- Upper half of a control console clamped round a handrail.
- Datum: the rail's axis at the console's middle; x along the rail, y toward the patient, z up.
- Rail: painted steel tube, 30 mm outside, with 4.5 mm holes right through it, from above, at (±41, 0).
- Lower half: meets the lid in the plane of the axis. Its outline is 100 × 54 mm, with a side pod 37 mm wide round the two controls. M4 inserts lie at (±41, ±21), and below the rail at (±41, 0).
- Controls: emergency stop at (−60, 39) and joystick at (−12, 39), both for 22 mm panel holes, heads up to 36 mm across, nuts 26 across flats.
- Load: a palm struck on the stop, taken as 200 N.
- Wiped daily. One per machine, 100 a year.

The stop sits 39 mm off the rail, so a blow of 200 N tries to turn the console with 7.8 N m. Clamping alone might slip on paint. Four M4 screws therefore draw the halves together, and two longer ones pass right through the tube and lock it.

The lid is printed in PA12: its hollow pod, saddles and deep screw seats come out in one piece, with no tool to repay. Only 15 mm at each end bears on the rail, and the space between is left open for cables. Its lower edge is 0.5 mm short, so the screws grip the tube before the halves meet. Left open, that gap would let disinfectant seep through to the controls' contacts. Closed-cell foam tape, 1 mm thick and 3 mm wide, is therefore laid along the lower half's rim before the lid goes on, and the screws squeeze it to half its thickness.

Walls are 3 mm, but the top is 5 mm thick where the controls are struck. Inside, the pod's ends have a radius of 15.5 mm, just enough for the corners of the panel nuts. These reach 15.0 mm, and the 0.5 mm left over takes no ordinary socket. The nuts are therefore tightened with a tube key 30.5 mm outside, cut away at the corners so that it grips only the flats. The outer top edges are rounded by only 0.5 mm, so that the pod's flat reaches 18 mm from the joystick's middle and carries the whole of its 36 mm head. With a radius of 2.5 mm the flat would stop at 16 mm, toward the patient and at the pod's end beside the joystick, and the head's rim would overhang there by 2 mm and trap dirt.

CAD program (build123d, mm):

```python
"""Console lid."""

from build123d import *

SIDES = (-1, 1)  # the console's two ends along the rail
CLEARANCE = {3: 3.4, 4: 4.5, 5: 5.5, 6: 6.6, 8: 9, 10: 11}
COUNTERBORE = {3: 6.5, 4: 8, 5: 10, 6: 11, 8: 15, 10: 18}


def grid(us, vs):
    return [(u, v) for u in us for v in vs]


def both(size):
    return (-size, size)


PRINT_WALL = 3
RAIL_D = 30
CONSOLE_L = 100
CONSOLE_OUT = 27
CONSOLE_LID = 22
LID_T = 5
POD_Y = 39
POD_R = 18.5
CONSOLE_BOLTS, CONSOLE_PIN = grid(both(41), both(21)), grid(both(41), (0,))  # four screws clamp it, two through the rail keep it from turning
STOP_AT = (-60, POD_Y)
JOYSTICK_AT = (-12, POD_Y)
WAYS = {"+X": Rot(0, 90, 0), "-X": Rot(0, -90, 0), "+Y": Rot(-90, 0, 0), "-Y": Rot(90, 0, 0), "+Z": Rot(0, 0, 0), "-Z": Rot(180, 0, 0)}
HANGING = (Align.CENTER, Align.CENTER, Align.MAX)
CUT = Mode.SUBTRACT


def on(way, level, points):
    """Places on the face that looks along way at that level; points are the two other coordinates, in the order x, y, z."""
    k = "XYZ".index(way[1])
    return [Pos(*p[:k], level, *p[k:]) * WAYS[way] for p in points]


def block(xs, ys, zs, mode=Mode.ADD):
    with Locations((sum(xs) / 2, sum(ys) / 2, sum(zs) / 2)):
        Box(abs(xs[1] - xs[0]), abs(ys[1] - ys[0]), abs(zs[1] - zs[0]), mode=mode)


def drill(places, d, depth):
    with Locations(*places):
        Cylinder(d / 2, depth, align=HANGING, mode=CUT)


def clear(places, thread, depth):
    drill(places, CLEARANCE[thread], depth)


def counterbore(places, thread, depth, sunk):
    clear(places, thread, depth)
    drill(places, COUNTERBORE[thread], sunk)


def rectangle(length, width, radius=0, at=(0, 0), plane=Plane.XY):
    with BuildSketch(plane) as sketch:
        with Locations(at):
            RectangleRounded(length, width, radius) if radius else Rectangle(length, width)
    return sketch.sketch


def upward(sketch, height, mode=Mode.ADD):
    extrude(sketch, amount=height, dir=(0, 0, 1), mode=mode)


CENTRE = [(0, 0)]


def console_plan(wall=0):
    return rectangle(CONSOLE_L - 2 * wall, 2 * (CONSOLE_OUT - wall), 6 - wall)


def pod_plan(wall=0):
    r, front, rear = POD_R - wall, STOP_AT[0], JOYSTICK_AT[0]
    with BuildSketch() as plan:
        with Locations(((front + rear) / 2, POD_Y)):
            SlotCenterToCenter(rear - front, 2 * r)
        with Locations((rear + r, POD_Y)):
            Rectangle(rear + r + CONSOLE_L / 2 - wall, POD_Y, align=(Align.MAX, Align.MAX))
    return plan.sketch


def saddles(low, high):
    """What stays of a console's walls round the rail."""
    for s in SIDES:
        block((s * 35, s * CONSOLE_L / 2), both(CONSOLE_OUT), (low, high), CUT)


with BuildPart() as room:
    for plan in (console_plan, pod_plan):
        upward(plan(PRINT_WALL), CONSOLE_LID - LID_T)
    saddles(0, CONSOLE_LID)
with BuildPart() as lid:
    for plan in (console_plan, pod_plan):
        upward(plan(), CONSOLE_LID)
    fillet(lid.faces().sort_by(Axis.Z)[-1].edges(), 0.5)  # no more, so that the pod's flat carries the joystick's whole head
    add(room.part, mode=CUT)
    block(both(CONSOLE_L), both(CONSOLE_L), (0, 0.5), CUT)  # this gap lets the screws clamp the rail; foam tape seals it
    drill(on("+X", CONSOLE_L, CENTRE), RAIL_D, 2 * CONSOLE_L)
    counterbore(on("+Z", CONSOLE_LID, CONSOLE_BOLTS), 4, CONSOLE_LID, CONSOLE_LID - 13)
    counterbore(on("+Z", CONSOLE_LID, CONSOLE_PIN), 4, CONSOLE_LID, 4)
    drill(on("+Z", CONSOLE_LID, [STOP_AT, JOYSTICK_AT]), 22.5, LID_T)  # 22 mm panel holes

result = lid.part
```
